Background: a servo motor reads its angle from a small magnet that turns with the shaft in front of a sensor board. This part carries the magnet. Distances run rearward from a shoulder on the shaft.

- Shaft end: steel, 7.98 mm across, 7 long. A flat, 3.5 from the axis, runs from 2 to the end.
- Magnet: 6 across, 2 thick, magnetised across its diameter. It must not touch steel.
- Sensor board: face at 12.5, to be 2 from the magnet.
- The fixed rear shield has a 22 mm hole for the shaft; its outer rim reaches 3.5.
- Once fitted, it can be reached only from the side. It must hold its angle for life at 3000 rpm and about 100 °C.
- 20,000 a year.

The magnet's field must not leak into its holder, so the hub is aluminium, 6061-T6. All its main surfaces are round: it is turned and bored from bar, reversed for the magnet's seat, then cross-drilled and tapped.

It butts on the shaft's shoulder and is 10.5 mm long, which sets the 2 mm gap to the board without adjustment. The magnet is glued flush into a seat 6.1 mm across and 2 mm deep. It rests on a ledge round a 5 mm hole and so stays 1.5 mm off the steel shaft end.

The outside is 16 mm, which clears the shield's hole by 3 mm all round and hides 4 mm set screws. Two M3 holes, 120° apart, sit 5 mm from the shoulder, just clear of the shield, where a key reaches them. One screw bears on the flat; together they press the 8 mm bore to one side and take out its play. Both carry a locking patch rated for 120 °C, so that neither works loose and lets the angle slip.

The model, in CadQuery:

```python
"""Encoder hub. The shaft's shoulder is at z = 20, and rearward is toward -z."""

import cadquery as cq

LEAD_IN = 0.5
STUB_D, STUB_Z, HUB_D, HUB_Z, HUB_TOP, SET_SCREW_Z = 8, 13, 16, 9.5, 20, 15
SET_SCREWS = (0, -120)
SENSOR_MAGNET = (6, 2)


def turned(profile):
    """Revolves a profile of (diameter, z) about z."""
    return (
        cq.Workplane("XZ")
        .polyline([(d / 2, z) for d, z in profile])
        .close()
        .revolve(360, (0, 0), (0, 1))
    )


hub = turned([(SENSOR_MAGNET[0] + 0.1, HUB_Z), (HUB_D, HUB_Z), (HUB_D, HUB_TOP), (STUB_D + 2 * LEAD_IN, HUB_TOP), (STUB_D, HUB_TOP - LEAD_IN),
              (STUB_D, STUB_Z - 0.5), (5, STUB_Z - 0.5), (5, HUB_Z + SENSOR_MAGNET[1]), (SENSOR_MAGNET[0] + 0.1, HUB_Z + SENSOR_MAGNET[1])])

set_screw = cq.Workplane("YZ").center(0, SET_SCREW_Z).circle(3 / 2).extrude(HUB_D)
for turn in SET_SCREWS:
    hub = hub.cut(set_screw.rotate((0, 0, 0), (0, 0, 1), turn))

result = hub
```
